- Crosses the beam of a wheelchair leg rest and carries one link on each side.
- Datum: the beam's middle plane. The beam is 35 mm wide, with a reamed 14 H7 bore that must hold the bar without a screw.
- Each link is 12 mm thick, with its inner face 21.5 mm from the datum. It turns on a polymer bush of 10 mm bore whose 1 mm flange lies against the inner face.
- An 18 mm washer and an M6 screw keep each link on. They must be tightened fully while the link stays free, with 0.5 mm of side play.
- Load: 3,300 N at the middle of each link, across the bar.
- The bar goes in from one side, with a press, and has to end up centred.
- 4,000 a year, in splash water.

Centring comes first: a 17 mm collar, 3 mm wide, stops on the beam's side, so the press can't push the bar too far. The body is ground to 14.036 mm for an H7/s6 press fit.

Beyond 20.5 mm on each side the bar steps down to a 9.94 mm journal, which gives the bush its running play. The step backs the bush's flange. The journal ends at 34 mm, 0.5 mm proud of the link, so the washer clamps on the bar's end and not on the link.

M6 threads 14 mm deep hollow out both ends. At the journal's root that leaves 84 mm³: 3,300 × 7 / 84 = 275 MPa. Cold-drawn free-cutting 11SMnPb30 takes that and turns quickly. Zinc protects the journals, with the press seat masked.

CAD program (FreeCAD, mm):

```python
"""Pivot bar. Pressed into the beam up to its collar."""

import FreeCAD as App
import Part
from FreeCAD import Vector

SIDES = (-1, 1)
PLAY = 0.06
LEAD_IN = 0.5
SIDE_FLOAT = 0.5  # beside rolled plate, welds and powder coat
BEAM_W = 35
BAR_D, BAR_OUT, BAR_PRESS, BAR_COLLAR_D = 14, 20.5, 0.036, 17  # ground for H7/s6
JOURNAL = 10
BUSH_WALL = 1
THICK_T = 12


def turned(profile):
    """Revolves corners (radius, height) about the upright axis."""
    points = [Vector(r, 0, z) for r, z in profile]
    face = Part.Face(Part.makePolygon(points + points[:1]))
    return face.revolve(Vector(0, 0, 0), Vector(0, 0, 1), 360)


def rod(d, at, way, length):
    return Part.makeCylinder(d / 2, length, at, way)


def tapped(d, pitch, at, way, depth):
    """A blind thread with the drilled hole under it."""
    return rod(d, at, way, depth).fuse(rod(d - pitch, at, way, depth + 3 * pitch)).removeSplitter()


def bar_profile(d, out, link):
    """One half of a bar with a journal for a link and its bush at each end."""
    j, end = (JOURNAL - PLAY) / 2, out + BUSH_WALL + link + SIDE_FLOAT
    return [(j - LEAD_IN, end), (j, end - LEAD_IN), (j, out), (d / 2 - LEAD_IN, out), (d / 2, out - LEAD_IN)]


PIVOT_BAR = bar_profile(BAR_D + BAR_PRESS, BAR_OUT, THICK_T)
PIVOT_COLLAR = [*bar_profile(BAR_COLLAR_D, BAR_OUT, THICK_T), (BAR_COLLAR_D / 2, BEAM_W / 2), (PIVOT_BAR[-1][0], BEAM_W / 2)]
half = PIVOT_COLLAR
thread = 6
pitch = 1
other = PIVOT_BAR

end = half[0][1]
bar = turned([(0, end), *half, *[(r, -z) for r, z in other[::-1]], (0, -end)])
for side in SIDES:
    bar = bar.cut(tapped(thread, pitch, Vector(0, 0, side * end), Vector(0, 0, -side), 2 * thread + 2))

result = bar.removeSplitter()
Part.show(result)
```
